- Holds two plastic bushes on the axis of a water-filled drum and keeps the ballast away from them.
- Datum: the middle of the drum, measured along its axis.
- Drum: a steel neck at each end, 16.175 mm bore, with its outer rim 252 mm from the datum. The joint must be watertight.
- Bushes: one in each end. The barrel is 13.55 mm across under the flange, 13.38 mm at the tip and 10 mm long. The flange is 16 mm across, and its underside sits 268.3 mm from the datum. A 0.4 mm fillet joins the two.
- A 10 mm pin runs in each bush and reaches inward to 248 mm from the datum.
- Load: up to 335 N across either bush, with 120 N endwise, turning slowly.
- Bushes must stay put and in line without glue.
- Quantity: 15,000 a year.

Stock S235 steel tube, 15.875 x 1.5 mm, slides through the necks with 0.3 mm to spare and can be welded to them all round. Water stays outside it, so the bearings need no seal. It is sawn to 536.6 mm, which puts its ends under the bush flanges.

The stock bore, 12.875 mm, is too small for the bushes and not accurate enough for a press fit. Each end is therefore reamed to 13.3 mm while the tube is loose. That grips the barrel by 0.25 mm at the flange and 0.08 mm at the tip. The seat is 11 mm deep, 1 mm more than the barrel, so the flange seats first. About 1.3 mm of wall remains.

The seat ends 5.3 mm outside the neck's rim, which keeps it clear of the weld. A 90 degree countersink, 14.1 mm across, leads the bush in.

CAD program (OpenSCAD, mm):

```openscad
// Axle tube.

$fn = 96;

AXLE_D = 15.875;
AXLE_WALL = 1.5;
SEAT_D = 13.3;
SEAT_DEPTH = 11;
SEAT_MOUTH_D = 14.1;  // leads the bush in and clears its fillet
TUBE_WALL = 2;
ARM_FLAT_T = 2 * TUBE_WALL;
ARM_X = 277;  // from the drum's middle to each arm's axis
STUB_COLLAR_T = 3;
BUSH_FLANGE_T = 1.5;
THRUST_T = 1;
END_PLAY = 0.6;  // at each face of the loose thrust washer between the bush's flange and the pin's collar
THRUST_AT = ARM_X - ARM_FLAT_T / 2 - STUB_COLLAR_T - END_PLAY - THRUST_T;
AXLE_L = 2 * (THRUST_AT - END_PLAY - BUSH_FLANGE_T);

eps = 0.01;

module seat() {
    translate([0, 0, AXLE_L / 2 - SEAT_DEPTH])
        cylinder(h = SEAT_DEPTH + eps, d = SEAT_D);
    // 90 degree countersink
    translate([0, 0, AXLE_L / 2 - SEAT_MOUTH_D / 2])
        cylinder(h = SEAT_MOUTH_D / 2 + eps, r1 = 0, r2 = SEAT_MOUTH_D / 2 + eps);
}

difference() {
    cylinder(h = AXLE_L, d = AXLE_D, center = true);
    cylinder(h = AXLE_L + 2 * eps, d = AXLE_D - 2 * AXLE_WALL, center = true);
    seat();
    mirror([0, 0, 1]) seat();
}
```
